- One of two stub shafts on which a small hydraulic cylinder swings, through about 28 degrees.
- It stands on the flat side of a steel ring welded round the barrel, 40 mm from the cylinder's axis. The ring is 25 mm thick along the barrel.
- It turns in a bronze bush of 30 mm bore and 25 mm length, in a block whose inner face is 45 mm from the axis.
- The cylinder must not wander sideways by more than 1 mm in all.
- Load: 21 kN across the shaft, 27 kN at peak.
- The block is slid on from the free end.
- Runs without grease, in dust and rain.
- Yearly quantity 24.

Load and bush fix the journal: 29.9 mm, a 0.1 mm running fit. It is turned from S355, because the ring it grows from has to be welded to the barrel, and the stress allows a plain steel. At the shoulder the peak is 27,000 × 13 / 2,620 = 134 MPa.

A shoulder 36 mm across and 4.5 mm high fills the gap between ring and block but for 0.5 mm. With one on each side, the cylinder can shift 1 mm in all.

The ring and its two stubs are one piece, machined from a block of S355, because a stub welded to a 25 mm ring is too weak. The load acts along the barrel, and there the shoulder would overhang such a ring by 5.5 mm on each side. The bush's middle is 17.5 mm from the ring, and even a bead fused to its root would have a section modulus of only 1,850 mm³ on the ring's face: 27,000 × 17.5 / 1,850 = 255 MPa at peak, too much for a weld whose load reverses. In one piece, and with the ring 40 mm thick so that it carries the whole shoulder, the foot sees 27,000 × 17.5 / 4,580 = 103 MPa in solid steel.

This piece takes the place of the separate 25 mm ring, which the ring's designer is asked to drop. The thicker ring fits: it reaches 20 mm along the barrel from the stubs' axis, and the nearest port boss begins at 33 mm, which leaves 13 mm for the weld to the barrel. With two stubs to a piece, 24 stubs are 12 pieces a year.

The stub is 31 mm long, so it passes right through the bush and ends 1 mm beyond the block. A taper on the tip leads the block on.

The part in CadQuery (millimetres):

```python
"""Tilt trunnions and their ring, in one piece. z is the cylinder's axis, and the trunnions point out along x."""

import cadquery as cq

PIN_PLAY = 0.1  # running fit, off the pin
LEAD_IN = 1
HINGE_T = 25
BARREL_D, WELD_PLAY = 62, 0.4  # the ring slides over the barrel and is welded to it
RING_HALF, RING_TALL, RING_T = 40, 38, 40  # half its width and height, and its thickness, which carries the whole shoulder

r, end = (30 - PIN_PLAY) / 2, HINGE_T + 6

ring = (
    cq.Workplane("XY")
    .box(2 * RING_HALF, 2 * RING_TALL, RING_T)
    .edges("|Z")
    .fillet(18)
    .faces(">Z")
    .workplane()
    .hole(BARREL_D + WELD_PLAY)
)

trunnion = (
    cq.Workplane("XY", origin=(RING_HALF, 0, 0))
    .polyline([(0, 0), (0, 18), (4.5, 18), (4.5, r), (end - 2, r), (end, r - LEAD_IN), (end, 0)])
    .close()
    .revolve(360, (0, 0, 0), (1, 0, 0))
)

result = ring.union(trunnion).union(trunnion.mirror("YZ"))
```
